Design a hand grip for one handle of a pair of pliers. It goes on a forged steel tang and must never come off in use.

Measured from the tang's end, the tang is:

| From the end | Wide | Thick |
|---|---|---|
| 0 mm | 3.6 mm | 3.6 mm |
| 40 mm | 10.1 mm | |
| 83 mm | 14.4 mm | |
| 120 mm | 15.4 mm | 6.1 mm |

The edge that faces the other handle is straight. The hand squeezes with up to 400 N, centred 38 mm from the end, with wet or oily fingers. The other handle's grip can close to 13 mm from the tang's straight edge, at about 98 mm from the end, and 10 mm must stay free there for the fingers. Yearly need: 100,000.

A bare tang this slim would cut into the palm, so the grip has to supply the width. I injection mould it in soft PVC over a core shaped like the tang. The tang's taper lets the core draw out and the grip push on, and adhesive holds it. The soft wall can stretch over the forging's scatter.

It is about 20 mm wide and 14 mm thick near the mouth, and thins toward the tip with the tang. On the side that faces the other handle the wall is just under 2 mm at the pinch point, within the 3 mm that the finger gap allows. Near the tip that side swells to about 5 mm, which keeps a wet hand from sliding off.

Four shallow pockets on each face, 0.7 mm deep, give the fingers an edge to hold. Their walls have 15° of draft, so that they leave the mould. The mouth is cut on a slant and its outer edge rounded by 0.8 mm.

CAD program (CadQuery, mm):

```python
"""Pocketed grip.

The tang's end is at y = -188, and +y runs from there toward the jaws.
+x points away from the other handle; z = 0 is the grip's middle plane.
"""

from math import radians, sin, sqrt, tan
import cadquery as cq

HALF_THICK = 6.75  # 13.5 over the joint
GRIND_STOCK = 0.2
FORGED = HALF_THICK + GRIND_STOCK
DRAFT, EDGE_ROUND = 5, 0.6
TANG_OUTLINE = [
    (31.57, -40, 0), (31.6, -68, 20),  # inner edge
    (26.4, -188, 1.4), (30, -188, 1.4), (38.2, -148, 200), (44.4, -105, 200),  # tang
    (47.7, -58, 100), (47.8, -40, 0)]  # outer edge
PARTING = -2.5
PAD_Z = -0.5
CRANK_Y, CRANK_ANGLE = -60, 1.2  # from here the handle bends toward the plane of the jaws
TANG_SIDE = [(-22, PAD_Z, 0), (CRANK_Y, PAD_Z, 100), (-190, 0.9, 0), (-190, -2.7, 0), (-54, -FORGED, 100), (-22, -FORGED, 0)]
POCKETED_ROWS = [
    (-59, 29.3, 42.6, 49.4, 7), (-74, 29.1, 42.2, 49, 7), (-89, 28.8, 41.4, 48.3, 6.7), (-104, 28.3, 40.3, 47.2, 6.3),
    (-119, 27.6, 38.6, 45.4, 5.9), (-134, 26.7, 36.3, 43.2, 5.5), (-149, 25.4, 33.4, 40.3, 5.1), (-163, 24.1, 30.8, 37.2, 4.7),
    (-175, 22.6, 28.9, 34.4, 4.2), (-184, 21.7, 28.3, 32.4, 3.7), (-191, 22.8, 28.6, 31.8, 3.1), (-195, 24.3, 28.8, 31.6, 2.7)]
POCKETED_MOUTH = [(28.9, -73.4), (49, -61.9)]
GRIP_TIP, MOUTH_ROUND, GRIP_DRAFT = 3.4, 0.8, 3
GRIP_FACET, GRIP_ROUND = 0.32, 0.36  # the facet's fall and the edge radius, as shares of the half thickness
GRIP_POCKETS = [
    [(54, -67, 0), (32.7, -76.1, 5), (32.3, -99.8, 5), (54, -99.8, 0)],
    [(52, -100.4, 0), (31.8, -108, 5), (30.8, -129.4, 4.5), (52, -129.6, 0)],
    [(48, -129.3, 0), (30.1, -136.2, 4), (28.9, -154.8, 3.5), (48, -155.2, 0)],
    [(43, -154.4, 0), (28.1, -159.5, 3), (26, -175.9, 3), (43, -177, 0)]]
GRIP_POCKET_DEPTH, GRIP_POCKET_DRAFT = 0.7, 15
CRANK = cq.Location((0, CRANK_Y, (PAD_Z - HALF_THICK) / 2), (1, 0, 0), -CRANK_ANGLE) * cq.Location((0, -CRANK_Y, 0))  # the pocketed grip's place


def outline(corners, radii):
    """A closed wire with its own radius at each corner."""
    points = [cq.Vector(*corner) for corner in corners]
    count = len(points)
    bends = []
    for n, (corner, radius) in enumerate(zip(points, radii)):
        back = (points[n - 1] - corner).normalized()
        ahead = (points[(n + 1) % count] - corner).normalized()
        half = back.getAngle(ahead) / 2
        reach = radius / tan(half)
        middle = corner + (back + ahead).normalized() * (radius / sin(half) - radius)
        bends.append((corner + back * reach, middle, corner + ahead * reach))
    edges = []
    for n, bend in enumerate(bends):
        if radii[n]:
            edges.append(cq.Edge.makeThreePointArc(*bend))
        edges.append(cq.Edge.makeLine(bend[2], bends[(n + 1) % count][0]))
    return cq.Wire.assembleEdges(edges)


def slab(profile):
    """What lies inside a side view (y, z, radius)."""
    wire = outline([(-60, y, z) for y, z, _ in profile], [r for _, _, r in profile])
    return cq.Workplane(obj=cq.Solid.extrudeLinear(wire, [], cq.Vector(120, 0, 0)))


def drafted(corners, z, to, taper=DRAFT):
    """Extrudes a counterclockwise outline from the level z to another, narrowing by the draft."""
    if to < z:
        corners = corners[::-1]
    wire = outline([(x, y, z) for x, y, _ in corners], [r for _, _, r in corners])
    return cq.Workplane(obj=cq.Solid.extrudeLinear(wire, [], cq.Vector(0, 0, to - z), taper))


def tang_forging():
    """The tang as forged, with the edges round its front and back rounded."""
    return (
        drafted(TANG_OUTLINE, PARTING, HALF_THICK + 1)
        .union(drafted(TANG_OUTLINE, PARTING, -HALF_THICK - 1))
        .intersect(slab(TANG_SIDE))
        .faces().filter(lambda f: abs(f.normalAt().z) > 0.8)
        .edges().filter(lambda e: e.Center().y < -180 or e.BoundingBox().ylen > 0.1)
        .fillet(EDGE_ROUND)
    )


def grip_section(y, inner, crease, outer, high):
    """The front half of a grip's section: flat, then a facet that falls toward the outer edge."""
    way = 1 if outer > inner else -1
    lean, edge = way * high * tan(radians(GRIP_DRAFT)), min(high * GRIP_ROUND, 0.7 * abs(crease - inner))
    corners = [(inner, y, 0), (inner + lean, y, high), (crease, y, high), (outer - lean, y, high * (1 - GRIP_FACET)), (outer, y, 0)]
    return outline(corners, [0, edge, edge, edge * 0.7, 0])


def smooth(rows):
    """Puts a row between each two, on the curve through their neighbours."""
    wide = [[2 * a - b for a, b in zip(*rows[:2])], *rows, [2 * b - a for a, b in zip(*rows[-2:])]]
    middles = [[(9 * (b + c) - a - d) / 16 for a, b, c, d in zip(*wide[n:n + 4])] for n in range(len(rows) - 1)]
    return [row for pair in zip(rows, middles) for row in pair] + rows[-1:]


def grip_body(rows, inset=0):
    """The front half of a solid grip, closed by a dome."""
    y, *across, high = rows[-1]
    middle, drift = (across[0] + across[2]) / 2, (sum(across) - sum(rows[-2][1:4])) / 3 / (rows[-2][0] - y)
    dome = [(y - GRIP_TIP * sqrt(1 - f * f), *(middle + (x - middle) * f + drift * GRIP_TIP * (1 - f) / 2 for x in across), high * f) for f in (0.8, 0.5, 0.15)]
    rows = [(y, a + inset, b, c - inset / 4, h - inset) for y, a, b, c, h in rows] + ([] if inset else dome)
    return cq.Workplane(obj=cq.Solid.makeLoft([grip_section(*row) for row in smooth(rows)]))


def mouth_plane(mouth):
    """The slanted open end of a grip; its normal points toward the jaws."""
    (x0, y0), (x1, y1) = mouth
    return cq.Plane(origin=(x0, y0, 0), xDir=(x1 - x0, y1 - y0, 0), normal=(y0 - y1, x1 - x0, 0))


def grip_front(rows, mouth, pockets):
    """The front half of a grip's outside; the back mirrors it"""
    plane = mouth_plane(mouth)
    grip = (
        grip_body(rows)
        .cut(cq.Workplane(plane).rect(120, 120).extrude(100))
        .faces(cq.selectors.ParallelDirSelector(plane.zDir))
        .edges().filter(lambda e: e.Center().z > 0.1)
        .fillet(MOUTH_ROUND)
    )
    core = grip_body(rows, GRIP_POCKET_DEPTH)
    for pocket in pockets:
        grip = grip.cut(drafted(pocket, rows[0][-1] + 0.2, -0.1, GRIP_POCKET_DRAFT).cut(core))
    return grip


result = (
    grip_front(POCKETED_ROWS, POCKETED_MOUTH, GRIP_POCKETS)
    .mirror("XY", union=True)
    .cut(cq.Workplane(obj=tang_forging().val().moved(CRANK.inverse)))
)
```
